On each side of a tiller's cast base, two cross pins end at or just under the surface and must be kept from working out. The hinge pin is 16 mm thick, ends flush and has an M6 thread in its end. The other pin is 12 mm thick and ends 2 mm deep, with its centre 25 mm in front of the hinge axis and 28 mm above it. The base's side is flat; its top edge is 46 mm above the hinge axis and rounded by 4 mm. Hands and sleeves brush past, so nothing should catch. Side loads are small. Yearly need: 600.

One threaded end can secure both pins if the part on it reaches far enough. The second pin's centre is √(25² + 28²) = 37.5 mm from the hinge axis, so a disc of 42 mm radius covers all but the last 1.5 mm of its hole and blocks its way out.

That is also the largest disc that lies flat, since the rounding of the base's edge begins 46 - 4 = 42 mm above the axis. Being round, it needs no alignment and has no corner to catch a sleeve.

It only holds pins that carry their loads crosswise, so 1.5 mm of DC01 sheet is enough and stands out little. The laser cuts the 84 mm outline and a 6.6 mm centre hole, and an M6 button-head screw draws the disc against the base. Removing that one screw opens the way out for both pins.

CAD program (CadQuery, mm):

```python
"""Hinge cap."""

import cadquery as cq

CLEAR = {3: 3.4, 4: 4.5, 5: 5.5, 6: 6.6, 8: 9, 10: 11, 12: 13.5, 16: 17.5, 22: 22.3}

bore = CLEAR[6]
outside = 84
height = 1.5

ring = cq.Workplane("XY").circle(outside / 2).circle(bore / 2).extrude(height)

result = ring
```
